- Last gear of a toy tank's drive; turns the drive axle at 36 rpm.
- Datum: the axle's centre line, and a plane across it that holds the worm's axis.
- Axle: 2 mm steel wire, may be knurled in one place.
- Driven 5:1 by a nylon pinion: 10 teeth, module 0.5, 20 degrees, profile shift +0.25, on a parallel shaft 15.0 away, reaching from 1.5 to 6.5 off the plane.
- The worm, 6 mm thick, stands upright in that plane, its axis 7.4 from the axle's. Gear and worm may come 0.7 mm closer through play and must not touch.
- A motor carrier lies 16.0 from the axle.
- Torque: 11 mN·m rated, 43 with the motor stalled.
- 20,000 a year, no grease.

Five to one from ten teeth asks for 50. With a shift of −0.25 to match the pinion's, the shafts stay 15.0 mm apart and the tips reach 12.9 mm, 3.1 mm short of the motor carrier.

The toothed disc is only 1.5 mm thick. At stall a tooth carries 43 / 12.5 = 3.4 N, about 13 MPa, so it needs no more. It starts 4.0 mm from the plane, 1.0 mm off the worm, and keeps 0.3 mm when all play is used up.

So thin a disc would wobble on a 2 mm axle and could reach the worm. It gets a hub on each side, 3.0 and 1.8 mm long, which makes the bore 6.3 mm long in all. The longer hub runs past the worm's flank; at 5.4 mm diameter it clears it by 1.7 mm.

The bore is round, 1.95 mm, for a knurl. Acetal runs dry on nylon. Teeth and bore lie in the same mould half, so they are concentric.

CAD program (CadQuery, mm):

```python
"""Axle gear. A hub on each side keeps it square on its shaft.

The axle's centre line is Z. z = 0 is the toothed disc's face toward the worm, 4.0 mm from the plane of the worm's axis; +Z points away from the worm.
"""

from math import acos, cos, pi, radians, sin, tan
import cadquery as cq

DRAFT = 0.5
SHAFT_D = 2
LEAD_IN = 0.3
PRESS_D = 1.95  # a round bore grips a knurl
MODULE, PRESSURE_ANGLE, THINNING, SHIFT = 0.5, 20, 0.05, 0.25
GEAR_TEETH = 50
GEAR_W, GEAR_HUB_D, GEAR_HUB_L = 1.5, 5.4, 1.8
GEAR_INNER_HUB_L = 3


def polar(radius, angle):
    return radius * cos(angle), radius * sin(angle)


def gear_outline(teeth, shift=0.0):
    """Involute teeth, the first on +X."""
    alpha = radians(PRESSURE_ANGLE)
    pitch_r = MODULE * teeth / 2
    base_r, tip_r, root_r = pitch_r * cos(alpha), pitch_r + MODULE * (1 + shift), pitch_r - MODULE * (1.25 - shift)
    thickness = MODULE * (pi / 2 + 2 * shift * tan(alpha)) - THINNING
    flank = []
    for step in range(5):
        radius = root_r + (tip_r - root_r) * step / 4
        roll = acos(base_r / radius)
        flank.append((radius, thickness / (2 * pitch_r) + tan(alpha) - alpha - tan(roll) + roll))
    foot, tip, pitch = flank[0][1], flank[-1][1], 2 * pi / teeth
    outline = cq.Workplane("XY")
    for k in range(teeth):
        middle = k * pitch
        outline = (
            outline.spline([polar(radius, middle - half) for radius, half in flank])
            .threePointArc(polar(tip_r, middle), polar(tip_r, middle + tip))
            .spline([polar(radius, middle + half) for radius, half in reversed(flank)])
            .threePointArc(polar(root_r, middle + pitch / 2), polar(root_r, middle + pitch - foot))
        )
    return outline.close()


def press_bore(length):
    """The bore that grips a 2 mm shaft, from z = 0, with its lead-ins."""
    r, mouth = PRESS_D / 2, SHAFT_D / 2 + LEAD_IN / 2
    return (
        cq.Workplane("XZ")
        .polyline([(0, 0), (mouth, 0), (r, LEAD_IN), (r, length - LEAD_IN), (mouth, length), (0, length)])
        .close()
        .revolve(360, (0, 0, 0), (0, 1, 0))
    )


hub = cq.Workplane("XY", origin=(0, 0, GEAR_W)).circle(GEAR_HUB_D / 2).extrude(GEAR_HUB_L, taper=4 * DRAFT)
inner_hub = cq.Workplane("YX").circle(GEAR_HUB_D / 2).extrude(GEAR_INNER_HUB_L, taper=4 * DRAFT)
bore = press_bore(GEAR_INNER_HUB_L + GEAR_W + GEAR_HUB_L).translate((0, 0, -GEAR_INNER_HUB_L))

result = gear_outline(GEAR_TEETH, -SHIFT).extrude(GEAR_W).union(hub).union(inner_hub).cut(bore)
```
